Mounted on the rear end of a motor shaft, this part carries a glass code disc that must turn with the shaft without any play, through accelerations of 130,000 rad/s². With z rearward from the motor's mounting face, the shaft ends at z = 94 in a 1:10 taper, 9 across at z = 88.5, with an M3 thread in its end. The disc has a 12.4 bore, is 1 thick, weighs 1.8 g and is centred under a camera with its front face at z = 93.8; a fixed bracket ends at z = 88, a light source and its holder stand outside radius 10.4, and a board at z = 97 has an 8 mm hole. Yearly need: 60,000.

A plain bore needs clearance, and clearance is play. A matching taper centres itself and holds at any angle, so one M3 screw is enough. With 460 N of pull and a friction of 0.15 it holds 460 × 0.15 × 0.00435 / 0.2 = 1.5 N·m. Hub and disc ask for less than 0.1.

The floor lies 0.4 behind the shaft's end, so the screw always pulls on the taper and never bottoms. The floor is 1.5 thick with a 3.4 hole. The screw's head goes through the hole in the board.

A flange 19 across and 1.2 thick gives the disc a flat seat to be glued to and stays clear of the light source. The hub is 12 across where the disc sits, which leaves 0.2 all round to centre it.

The hub is a round piece, turned from bar in one go. Stainless 303 cuts freely and needs no coating that could flake beside the optics.

The model, in CadQuery:

```python
"""Encoder hub. Its screw draws it on to the shaft's taper, at any angle and without play; it then holds 1.5 Nm, and peak acceleration asks 0.06."""

import cadquery as cq

M3_CLEAR = 3.4
STUB_D = 9
STUB_TAPER = 1 / 10
STUB_Z = 88.5
SHAFT_END = 94
HUB_D, HUB_START, HUB_FLANGE_D, HUB_FLANGE_T, HUB_FLOOR, HUB_DRAW = 12, 89, 19, 1.2, 1.5, 0.4
HUB_END = SHAFT_END + HUB_DRAW + HUB_FLOOR
DISC_Z = 93.8


def on_stub(z):
    """A point of the ground taper that centres the encoder's hub."""
    return (STUB_D - STUB_TAPER * (z - STUB_Z)) / 2, z


hub, flange, floor = HUB_D / 2, HUB_FLANGE_D / 2, HUB_END - HUB_FLOOR
body = (
    cq.Workplane("XZ")
    .polyline([
        (on_stub(HUB_START)[0] + 0.3, HUB_START),
        (hub, HUB_START),
        (hub, DISC_Z - HUB_FLANGE_T),
        (flange, DISC_Z - HUB_FLANGE_T),
        (flange, DISC_Z),
        (hub, DISC_Z),
        (hub, HUB_END - 0.3),
        (hub - 0.3, HUB_END),
        (M3_CLEAR / 2, HUB_END),
        (M3_CLEAR / 2, floor),
        on_stub(floor),
        on_stub(HUB_START + 0.3),
    ])
    .close()
    .revolve(360, (0, 0, 0), (0, 1, 0))
)

result = body
```
